- Spins crop spray into fine drops under a drone; drop size follows its speed.
- Datum: lower end of the upright motor spindle.
- Spindle: 6 mm, with a flat 2.4 mm from its axis over the last 8.5 mm and an M3 thread in its end.
- Liquid comes down round the spindle from a fixed spout of 12.4 mm bore, whose mouth is 2 mm above the datum.
- A fixed bell, 84 mm across, ends 5 mm above the datum.
- Up to 1.8 L/min at up to 14,000 rpm; the motor is rated at 0.08 N m.
- Crop chemicals; removed for cleaning.
- 600 a year.

The motor's torque limits the diameter. Flinging 0.03 kg/s off an 80 mm disc at 1,466 rad/s takes 0.03 × 0.04² × 1,466 = 0.070 N m. At 90 mm it would be 0.089, more than the motor's rating.

I mould it in acetal, which is light and needs no finish. Rim speed is 59 m/s, so hoop stress stays near 1,410 × 59² = 5 MPa.

The hub stands up inside the spout with about 0.8 mm of gap all round, so liquid arrives evenly. From a flat middle the disc rises 4 mm toward the rim, and spinning presses the film against it. Eighteen low ribs carry the liquid round, and 54 teeth at the rim split it into threads.

The bore has a moulded flat that drives the disc, and one M3 screw from below releases it. The mould parts at the toothed rim.

The part in FreeCAD (millimetres):

```python
"""Atomizer disc. z = 0 is the end of the motor's spindle."""

import FreeCAD as App
import Part
from FreeCAD import Vector
from math import cos, radians, sin, tan

RIB_DRAFT = 0.5
SPINDLE_D = 6
SPINDLE_FLAT = 2.4
DISC_D, DISC_T, DISC_FLAT, DISC_DISH, DISC_RIBS, DISC_TEETH = 80, 2, 30, 4, 18, 54
CLEAR = {3: 3.4, 4: 4.5, 5: 5.5}
Z = Vector(0, 0, 1)


def slope(angle):
    return tan(radians(angle))


def polar(r, angle):
    return r * cos(radians(angle)), r * sin(radians(angle))


def corners(w, h, x=0, y=0):
    return [(x - w / 2, y - h / 2), (x + w / 2, y - h / 2), (x + w / 2, y + h / 2), (x - w / 2, y + h / 2)]


def outline(points, z):
    """A closed polygon, as a wire at height z."""
    return Part.makePolygon([Vector(x, y, z) for x, y in points + points[:1]])


def turned(profile):
    """Revolves points (diameter, height) about the z axis."""
    section = Part.makePolygon([Vector(d / 2, 0, z) for d, z in profile + profile[:1]])
    return Part.Face(section).revolve(Vector(0, 0, 0), Z, 360)


rib = Part.makeBox(18, 1.2, DISC_DISH + 1, Vector(DISC_D / 2 - 12 - 9, -0.6, 0))
envelope = turned([(DISC_FLAT, -1), (DISC_D, DISC_DISH - 1), (DISC_D, DISC_DISH + 1), (DISC_FLAT, 2)])
ribs = [rib.rotated(Vector(0, 0, 0), Z, 360 * k / DISC_RIBS).common(envelope) for k in range(DISC_RIBS)]

disc = turned([(0, -DISC_T), (DISC_FLAT, -DISC_T), (DISC_D - 4, DISC_DISH - 1.5), (DISC_D + 1, DISC_DISH - 1.5), (DISC_D + 1, DISC_DISH), (DISC_D - 4, DISC_DISH), (DISC_FLAT, 0), (11, 0), (10.6, 8), (0, 8)])
disc = disc.fuse(ribs).removeSplitter()

# the toothed rim
rim = outline([polar(DISC_D / 2 - 1.2 * (k % 2), 180 * k / DISC_TEETH) for k in range(2 * DISC_TEETH)], -DISC_T)
disc = disc.common(Part.Face(rim).extrude(Vector(0, 0, 8 + DISC_T)))

taper = 8 * slope(RIB_DRAFT)
disc = disc.cut(Part.makeCone(SPINDLE_D / 2, SPINDLE_D / 2 + taper, 8))

# the driving flat
flat = Part.makeLoft([
    outline(corners(1.5, 5, SPINDLE_FLAT + 0.78), 0),
    outline(corners(1.5 - 2 * taper, 5 - 2 * taper, SPINDLE_FLAT + 0.78), 8),
], True, True)
disc = disc.fuse(flat).removeSplitter()

disc = disc.cut(Part.makeCylinder(CLEAR[3] / 2, DISC_T, Vector(0, 0, -DISC_T)))

result = disc
Part.show(result)
```
